This is the hub and rim of a drive wheel for a warehouse robot. Depths are measured inward from the wheel's outer face.

- Tread: bonded to a cylinder 132 mm across and 44 mm wide, starting at the outer face.
- Shaft: 38 mm, with a key 10 × 8 × 22 mm centred at 20.5 mm and sunk 5 mm into the shaft.
- The hub is clamped with 30 kN between a 52 mm washer at 4 mm depth and a sleeve at 34 mm depth. The sleeve touches from 40 to 48 mm diameter.
- A fixed bearing nose, 81 mm across, reaches out to 36 mm depth, so the wheel must fit over it.
- A pin spanner with 8 mm pins, 103 mm apart, holds the wheel from outside.
- Loads: 4,000 N at mid-width, 90 N m peak, indoor floors.
- 30,000 a year.

The hub sees the hard loads. At peak the key pushes with 90 / 0.019 = 4.7 kN on 12 × 3.7 mm, about 107 MPa, and the sleeve presses with some 57 MPa. Grey iron carries both, casts well in sand and machines easily.

Hub and rim are joined by a web 7.5 mm thick. Behind it a recess of about 108 mm takes in the bearing nose, so the wheel sits close to its bearing. In front, the recess opens from 105 to 111 mm so that the pattern draws. The rim is 10.5 mm thick at the outer face.

Two bosses stand in the front recess and carry the 9 mm spanner holes, 20 mm deep. The bore is cut from solid; hub faces, rim and its ends are turned from 2.5 mm of stock; the recesses stay as cast and are painted. The keyway is broached through the whole hub, since a blind one could not be.

CAD program (build123d, mm):

```python
"""Wheel core."""

import functools
import math
from build123d import *

LEAD = 0.5  # lead-in chamfers
WHEEL_STOCK = 2.5  # left on the sand casting
DRILL_POINT = 140
WHEEL_W = 44
RIM_D, RECESS_D, RECESS_FLOOR_D = 132, 111, 105
WEB_FRONT = -26
WEB_BACK = -34
HUB_FACE, HUB_D, HUB_ROOT_D = -4, 56, 61
HUB_BACK_D, BACK_RECESS_D = 58, 108
SPANNER_PCD, SPANNER_HOLE, SPANNER_BOSS, SPANNER_DEPTH = 103, 9, 22, 20
SEAT_D = 38  # wheel seat
WHEEL_KEY = (10, 8, 22)  # DIN 6885 A
HUB_KEYWAY = 22.3


def polygon(corners, plane=Plane.XY):
    """A closed outline; a corner's third number is its radius."""
    with BuildSketch() as outline:
        with BuildLine():
            Polyline([c[:2] for c in corners], close=True)
        make_face()
        for c in corners:
            if len(c) > 2:
                fillet(outline.vertices().sort_by_distance((*c[:2], 0))[0], c[2])
    return plane * outline.sketch


def section(corners):
    """Half of a turned section, to be revolved about X."""
    return polygon([(x, d / 2, *r) for x, d, *r in corners])


def across(x):
    """The plane across the axle at x; its axes are y and z."""
    return Plane.YZ.offset(x)


def bolt_circle(pcd, count, start=0):
    turns = [math.radians(start + 360 * k / count) for k in range(count)]
    return [(pcd / 2 * math.cos(a), pcd / 2 * math.sin(a)) for a in turns]


def drilled(d, depth):
    """What a drill takes out, going down from z = 0."""
    with BuildPart() as hole:
        revolve(polygon([(0, 0), (d / 2, 0), (d / 2, -depth), (0, -depth - d / 2 / math.tan(math.radians(DRILL_POINT / 2)))], Plane.XZ), Axis.Z)
    return hole.part


def at(origin, way):
    """A place whose z points that way."""
    return Location(Plane(origin, z_dir=way))


OUT = (1, 0, 0)
SPANNER_HOLES = bolt_circle(SPANNER_PCD, 2)
WHEEL_PARTING = (WEB_FRONT + WEB_BACK) / 2


@functools.cache
def wheel_casting():
    """Parted in the middle of the web."""
    face, back = WHEEL_STOCK, -WHEEL_W - WHEEL_STOCK
    slope = (RECESS_D - RECESS_FLOOR_D) / -WEB_FRONT
    with BuildPart() as core:
        revolve(section([(HUB_FACE + WHEEL_STOCK, 0), (HUB_FACE + WHEEL_STOCK, HUB_D - 0.5), (WEB_FRONT, HUB_ROOT_D, 5), (WEB_FRONT, RECESS_FLOOR_D, 4),
                         (face, RECESS_D + slope * face), (face, RIM_D + 2 * WHEEL_STOCK - 1), (WHEEL_PARTING, RIM_D + 2 * WHEEL_STOCK + 0.5),
                         (back, RIM_D + 2 * WHEEL_STOCK - 0.5), (back, BACK_RECESS_D + 2),
                         (WEB_BACK + 0.5, BACK_RECESS_D, 3), (WEB_BACK + 0.5, HUB_BACK_D + 3), (WEB_BACK - WHEEL_STOCK, HUB_BACK_D - 3), (WEB_BACK - WHEEL_STOCK, 0)]), Axis.X)
        with BuildSketch(across(face)):
            with PolarLocations(SPANNER_PCD / 2, 2):
                Circle(SPANNER_BOSS / 2 - 0.3)
        extrude(amount=WEB_FRONT - 1 - face, taper=-4)
        fillet([e for e in core.edges(Select.NEW) if e.center().X < face - 1], 2.5)
    return core.part


with BuildPart() as core:
    add(wheel_casting())
    revolve(section([(HUB_FACE, SEAT_D + 2 * LEAD), (HUB_FACE, HUB_D + 6), (0, HUB_D + 6), (0, RIM_D), (-WHEEL_W, RIM_D), (-WHEEL_W, HUB_BACK_D + 6), (WEB_BACK, HUB_BACK_D + 6),
                     (WEB_BACK, SEAT_D + 2), (WEB_BACK + 1, SEAT_D), (HUB_FACE - LEAD, SEAT_D)]), Axis.X, mode=Mode.INTERSECT)
    with Locations(*[at((0, y, z), OUT) for y, z in SPANNER_HOLES]):
        add(drilled(SPANNER_HOLE, SPANNER_DEPTH), mode=Mode.SUBTRACT)
    with BuildSketch(across(0)):
        Rectangle(HUB_KEYWAY, WHEEL_KEY[0], align=(Align.MIN, Align.CENTER))
    extrude(amount=WEB_BACK, mode=Mode.SUBTRACT)

result = core.part
```
